Design the cover over the cables on the left of a robot's elbow. Datum: the forearm's roll axis is x, which counts forward from above the elbow's pivot axis; y points left, z up.

A 20 mm cable bundle enters from the front near y = 60 to 110, z = −140, forks at x = 180, y = 112, z = −128, and leaves rearward in several branches between z = −220 and −70. The cover must hide this fork from y = 88 outward. It has room to y = 215, for x = 145 to 300 and z = −265 to 45, but a 10 mm air hose crosses the lower front corner of that room, from x = 305, y = 120, z = −200 to x = 190, y = 215, z = −245.

Above the cables the gearbox bulges out to y = 185 at x = 146, 170 at x = 212 and 108 at x = 292. In that bulge are two M5 threads at x = 194, z = −16 and −48, at the bottom of 17.5 mm counterbores whose floors are at y = 154.

Two snap-in fittings for 22 mm holes go on the outer side. It sees knocks and dust only, at 0 to 45 °C. Yearly need: 300.

Only cables and knocks are involved, so a 3 mm ABS shell is enough. It is injection moulded, because the form has slopes on every side and two deep screw wells, which bent sheet can't give.

The shell narrows from its open rim at y = 88 to its outer face at y = 200, so it leaves a plain two-plate mould. Both cable openings run out to the rim, and they taper as well; closed windows in the side walls would need slides. The rear opening is the larger, for the branches.

Where the gearbox bulges into the cover, the wall is cut back clear of it, as a casting's surface varies: by 1.5 mm square to x, which leaves 1.2 mm square to the steep slope at the front. The two wells reach down into the counterbores and seat on their floors, with 3 mm under each screw head. The wells are 9.5 mm wide at the bottom and widen outward for draft.

Two 22 mm holes take the snap-in fittings, the lower one on a raised round boss. The cover's lower front slants back, and stays over 10 mm clear of the air hose.

The model, in CadQuery:

```python
"""Side cover."""

import math
import cadquery as cq

DRAFT = 1.5
CLEARANCE = 5.5
COUNTERBORE = 9.5


def polar(radius, angle, centre=(0, 0)):
    return centre[0] + radius * math.cos(math.radians(angle)), centre[1] + radius * math.sin(math.radians(angle))


def bearing_to(a, b):
    return math.degrees(math.atan2(b[1] - a[1], b[0] - a[0]))


def grown(outline, by):
    return [(u, v, r + by) for u, v, r in outline]


def corners(outline):
    """For each circle: where the outline meets it, the middle of its arc, and where it leaves."""
    normals = [bearing_to(a, b) - math.degrees(math.acos((a[2] - b[2]) / math.dist(a[:2], b[:2]))) for a, b in zip(outline, outline[1:] + outline[:1])]
    out = []
    for (u, v, r), first, last in zip(outline, normals[-1:] + normals, normals):
        sweep = (last - first) % 360
        out.append([polar(r, first + sweep * f, (u, v)) for f in (0, 0.5, 1)])
    return out


def sketch(outline, way, level):
    plane, origin = {"X": ("YZ", (level, 0, 0)), "Y": ("XZ", (0, level, 0))}[way]
    arcs = corners(outline)
    profile = cq.Workplane(plane, origin=origin).moveTo(*arcs[0][0]).threePointArc(*arcs[0][1:])
    for start, middle, end in arcs[1:]:
        profile = profile.lineTo(*start).threePointArc(middle, end)
    return profile.close()


def lofted(sections, way):
    """A body through (level, outline) sections."""
    wires = [sketch(outline, way, level).val() for level, outline in sections]
    return cq.Workplane(obj=cq.Solid.makeLoft(wires, True))


def drafted(diameter, centre, root, tip, draft=DRAFT):
    """A round boss along y that has the diameter at its tip, and widens toward its root."""
    height = abs(tip - root)
    r = diameter / 2
    return cq.Workplane(obj=cq.Solid.makeCone(
        r + height * math.tan(math.radians(draft)), r, height,
        cq.Vector(centre[0], root, centre[1]), cq.Vector(0, tip - root, 0),
    ))


GEARBOX_REAR, GEARBOX_NOSE = 145, 300
GEARBOX_SECTIONS = [
    (GEARBOX_REAR + 1, [(109, -13.5, 76), (22, 84, 42), (-26, 84, 42), (-76, 30, 42), (-76, -84, 42), (50, -84, 42)]),
    (212, [(104, -14, 66), (22, 76, 42), (-26, 76, 42), (-74, 28, 42), (-74, -80, 42), (46, -80, 42)]),
    (GEARBOX_NOSE - 8, [(48, -14, 60), (12, 28, 62), (-12, 28, 62), (-30, 8, 62), (-44, -44, 52), (34, -44, 52)]),
]
SIDE_COVER_FACE, SIDE_COVER_SCREWS = 154, [(194, -16), (194, -48)]
SIDE_COVER_SECTIONS = [
    (88, [(153, -248, 6), (208, -224, 6), (284, -112, 6), (276, 12, 6), (153, 30, 6)]),
    (166, [(158, -243, 6), (202, -218, 6), (264, -108, 6), (254, 4, 6), (158, 24, 6)]),
    (200, [(160, -170, 6), (182, -156, 6), (214, -92, 6), (208, -8, 6), (160, 4, 6)]),
]
SIDE_COVER_WALL, SIDE_SOCKET, SIDE_CAP, SIDE_CAP_FACE, SIDE_PORT = 3, (176, -112), (178, -206), 194, 22
SIDE_COVER_RIM, SIDE_COVER_KNEE, SIDE_COVER_TOP = (y for y, _ in SIDE_COVER_SECTIONS)


def side_cover_skin():
    skin = lofted(SIDE_COVER_SECTIONS, "Y").union(drafted(38, SIDE_CAP, SIDE_COVER_KNEE - 2, SIDE_CAP_FACE, 3))
    for point in SIDE_COVER_SCREWS:
        skin = skin.cut(drafted(COUNTERBORE, point, SIDE_COVER_TOP, SIDE_COVER_FACE + SIDE_COVER_WALL))
    return skin


def make_side_cover():
    wall = SIDE_COVER_WALL
    room = (
        lofted([(y - under, grown(outline, -wall)) for (y, outline), under in zip(SIDE_COVER_SECTIONS, (0, 1.5, wall))], "Y")
        .union(drafted(32, SIDE_CAP, SIDE_COVER_KNEE - 4, SIDE_CAP_FACE - wall, 3))
        .union(lofted([(x, grown(outline, 1.5)) for x, outline in GEARBOX_SECTIONS], "X"))
    )
    for point in SIDE_COVER_SCREWS:
        room = room.cut(drafted(14, point, SIDE_COVER_TOP, SIDE_COVER_FACE))

    ports = (
        cq.Workplane("XZ", origin=(0, SIDE_COVER_TOP, 0))
        .pushPoints([SIDE_SOCKET, SIDE_CAP])
        .circle(SIDE_PORT / 2)
        .extrude(SIDE_COVER_TOP - SIDE_COVER_KNEE)
    )
    screw_holes = (
        cq.Workplane("XZ", origin=(0, SIDE_COVER_FACE + wall, 0))
        .pushPoints(SIDE_COVER_SCREWS)
        .circle(CLEARANCE / 2)
        .extrude(wall + 0.5)
    )
    return (
        side_cover_skin()
        .cut(room)
        .cut(sketch([(60, -226, 10), (150, -220, 10), (150, -72, 10), (60, -66, 10)], "X", 140).extrude(157 - 140))
        .cut(sketch([(60, -151, 12), (116, -147, 12), (116, -109, 12), (60, -105, 12)], "X", 236).extrude(300 - 236))
        .cut(ports)
        .cut(screw_holes)
    )


result = make_side_cover()
```
